At each end of a manure fork, a piece is needed that closes the end and carries prying loads from the tine beam up to the top rail. From the foot of the back wall's rear face and the ground, the beam's end is 80 mm deep and 100 mm high, from 28 to 108 mm ahead, with 12 mm corner radii. The back wall is 5 mm sheet, with a bottom flange that lies on the beam to 80 mm ahead. It rises from 100 mm at a 20° forward lean to 558 mm, folds forward to 236 mm ahead, and drops again to 478 mm; its bends have an outside radius of 15 mm. A plate closes the rail underneath at 486 mm. The piece takes 1.9 kNm in its own plane at the beam, up or down, and less towards the rail. It sits in slurry and is washed down. Yearly need: 600, equal for left and right.

The load lies in the plane of the piece, so a flat plate on edge is the lightest answer: 8 mm S355, laser-cut, and the same for both sides.

Its rear and top edges follow the outside of the fold, with 15 mm radii at the top, so a corner seam can run round the end. Below the fold, the rear edge steps in to meet the beam's rear face 70 mm up.

The front edge sets the strength. It passes the beam's front by 12 mm at the bottom and 40 mm at the top, then runs straight to the rail's lower front corner. This leaves land for the bead on the beam, and keeps the section at the beam, where the moment is greatest, 107 mm deep. There the stress is 1.9 kNm / (8 × 107² / 6 mm³) = 125 MPa, about a third of yield.

The part in CadQuery (millimetres):

```python
"""Cheek, drawn flat: x is ahead from the foot of the back wall's rear face, y is up from the ground.

In the names below, y stands for the distance ahead.
"""

from math import cos, radians, tan
import cadquery as cq

SHEET = 5
PLATE = 8
BEAM = 80
BEAM_R = 12
TINE_BEAM_H = 100
BEAM_Y = 28  # rear face of the tine beam
LEAN, BEND_R = 20, 10
TOP, RAIL_FRONT = 558, 236
RAIL_H = 80  # return flange, closed to a box by the rail plate
KNEE, TOE = 40, 12  # the cheek passes the tine beam's front by this, at its top and low down
HEEL_Z = 70  # the cheeks' rear edges meet the tine beam here
BEAM_FRONT = BEAM_Y + BEAM
RAIL_REAR = (TOP - TINE_BEAM_H) * tan(radians(LEAN))
RAIL_LOW = TOP - RAIL_H


def back_y(z, depth=0):
    """How far ahead the back wall's rear face lies at a height z, or a plane at a depth in front of it."""
    return (z - TINE_BEAM_H) * tan(radians(LEAN)) + depth / cos(radians(LEAN))


heel = TINE_BEAM_H + BEND_R + SHEET
cheek = (
    cq.Workplane("XY")
    .polyline([(BEAM_Y, 0), (BEAM_FRONT + TOE, 0), (BEAM_FRONT + KNEE, TINE_BEAM_H), (RAIL_FRONT, RAIL_LOW), (RAIL_FRONT, TOP),
               (RAIL_REAR, TOP), (back_y(heel), heel), (BEAM_Y, HEEL_Z)])
    .close()
    .extrude(PLATE / 2, both=True)
    .edges("|Z").edges(">Y").fillet(BEND_R + SHEET)
    .edges("|Z").edges("<Y").fillet(BEAM_R)
)

result = cheek
```
